This conductor brings one phase's current from its supply lead to two coils of a 200 V motor.

Heights are from the floor of the groove that it lies in; angles are about the motor's axis.

- Groove: radius 50.7 mm, 1.15 mm wide, 4.3 mm deep, in a plastic ring.
- Coil wires, 1.1 mm over the enamel, arrive radially from inside at 0° and 210°, height 6.0 mm.
- The lead's bare strands, 1.9 mm across, arrive the same way at 97°, height 6.0 mm.
- Other phases' coil wires and insulated 2.6 mm leads cross over the groove at that height.
- Neighbouring conductors lie at radii 47.2 and 54.2.
- The housing's floor is at height 14.7, its bosses at 45° and 135° reach to 6.7; live parts keep 3 mm away.
- 9.4 A continuous in the lead, 29 A for short peaks, at up to 120 °C.
- Joints must last without solder.
- 20,000 a year.

Copper strip 0.8 mm thick and 3.5 mm high stands on edge in the groove, so it bends round the 50.7 mm radius the easy way. Each side of the lead carries half the current: 4.7 / 2.8 = 1.7 A/mm². It is blanked flat with its forks, formed to the arc and tinned.

Each wire drops into an open fork, which is then squeezed shut and fused, so no solder is needed. The slots are 1.1 mm wide for the coil wires and 1.9 mm for the lead. Two prongs of 1.3 mm grip the wire. At the lead they carry 9.4 / 2.08 = 4.5 A/mm².

The wires sit 2.5 mm above the strip's edge. Where other phases cross, that leaves 1.9 mm of air under their coil wires and about 1.2 mm under their insulated leads. The forks end at height 8.0 mm, 6.7 mm from the housing's floor, and the strip passes the bosses at 3.2 mm.

The model, in CadQuery:

```python
"""U bar.

z = 0 is the groove's floor, and heights run toward -z; seen from the forks' side, the angles run clockwise.
"""

import math
import cadquery as cq

SLOTS = 12
BAR_T = 0.8
BAR_H = 3.5
FORK_H = 4.5  # each wire lies in a fork, which is squeezed shut and fused
FORK_PRONG = 1.3
FORK_SLOTS = (1.1, 1.9)  # for a coil's wire and for a lead's strands
FORK_SEAT = 2.5  # from the bar to the wire's axis
BARS = {"Star": (47.2, (1, 2, 5, 6, 9, 10), None), "U": (50.7, (0, 7), 97), "V": (54.2, (3, 8), 107), "W": (57.7, (-1, 4), 114)}


def polar(radius, angle):
    return radius * math.cos(math.radians(angle)), radius * math.sin(math.radians(angle))


def forks(phase):
    """The angle and the slot of each fork of a bar."""
    _, teeth, lead = BARS[phase]
    return sorted([(k * 360 / SLOTS, FORK_SLOTS[0]) for k in teeth] + ([(lead, FORK_SLOTS[1])] if lead else []))


def fork_span(phase, angle, slot):
    half = math.degrees((slot / 2 + FORK_PRONG) / BARS[phase][0])
    return angle - half, angle + half


phase = "U"

radius, spans = BARS[phase][0], [fork_span(phase, *fork) for fork in forks(phase)]
bar = cq.Workplane("XY")
for first, last, height in [(spans[0][0], spans[-1][1], BAR_H)] + [(*span, BAR_H + FORK_H) for span in spans]:
    bar = bar.union(
        cq.Workplane("XZ")
        .center(radius, -height / 2)
        .rect(BAR_T, height)
        .revolve(last - first, (-radius, 0, 0), (-radius, 1, 0))
        .rotate((0, 0, 0), (0, 0, 1), first)
    )
for angle, slot in forks(phase):  # the forks are drawn open
    bar = bar.cut(
        cq.Workplane(cq.Plane(origin=(*polar(radius, angle), 0), xDir=(*polar(1, angle + 90), 0), normal=(*polar(1, angle), 0)))
        .center(0, -BAR_H - FORK_SEAT - FORK_H / 2)
        .slot2D(FORK_H + slot, slot, 90)
        .extrude(BAR_T, both=True)
    )

result = bar
```
